Each sprung copper finger in a 4000 A air circuit breaker needs a contact piece that carries 250 A continuously and about 20 kA at a fault's peak; other tips take the arc. It is brazed to the finger's flat face, 7.94 mm thick with neighbours at 8.1 mm pitch, and fills the 3.5 mm between that face and a flat silver-nickel contact, 18 mm high, when the breaker is closed. The finger presses with 49 N and rocks by about 4° after the first touch, in air and without lubricant. At the fault's peak the current loop presses the tip on with 210 N more, against 100 N that blow it off. We use 64,000 a year.

The tip must conduct well at only 49 N and must not weld under a fault current. Silver-nickel does the first, since silver keeps the contact resistance low. Nickel resists sticking at working currents, but not at a fault's peak against another silver-nickel contact. The tip is then held with 49 + 210 − 100 = 159 N. With a hardness of about 700 N/mm² and a resistivity of 19 µΩ mm, the touching spot has 19 / 2 × √(π × 700 / 159) = 35 µΩ, and 20 kA put 0.7 V across it; silver melts at 0.37 V. So two silver-nickel contacts can weld. The fixed contact's designer is therefore asked to make it of silver-graphite with 5% graphite, the usual partner of silver-nickel in circuit breakers: the spot still melts, but its welds are weak and break as the finger opens. The fixed contact keeps its 32.2 × 18 × 3 mm, including a thin back of plain silver, since braze doesn't wet graphite. So this tip keeps its 3.5 mm and stays silver-nickel, but it relies on that partner to come free after a fault. Since the arc burns elsewhere, tungsten isn't needed here, and it would raise the resistance.

The contact face is crowned by 0.8 mm over its 14 mm height, a radius of (7² + 0.8²) / (2 × 0.8) = 31 mm. As the finger rocks by 4°, the touching point rolls about 2 mm along the crown, which rubs through tarnish. A flat face would bear on one edge until the finger was fully home.

The tip is 3.5 mm thick at the crown and 2.7 mm at its ends. It is 7.54 mm wide, 0.2 mm inside each flank of the finger, so a little braze at the edge doesn't touch the next one. The back is flat for brazing. The profile is constant across the width, so powder can be pressed to shape and sintered.

CAD program (build123d, mm):

```python
"""Moving contact tip, of silver-nickel, to meet a fixed contact of silver-graphite."""

from build123d import *

CAM_T = 7.94
MOVING_TIP_T = 3.5
TIP_HIGH = 14


def side(x=0):
    return Plane.YZ.offset(x)


high = TIP_HIGH

with BuildPart() as part:
    with BuildSketch(side()):
        with BuildLine():
            Polyline((-0.8, high / 2), (-MOVING_TIP_T, high / 2), (-MOVING_TIP_T, -high / 2), (-0.8, -high / 2))
            ThreePointArc((-0.8, -high / 2), (0, 0), (-0.8, high / 2))
        make_face()
    extrude(amount=CAM_T / 2 - 0.2, both=True)

result = part.part
```
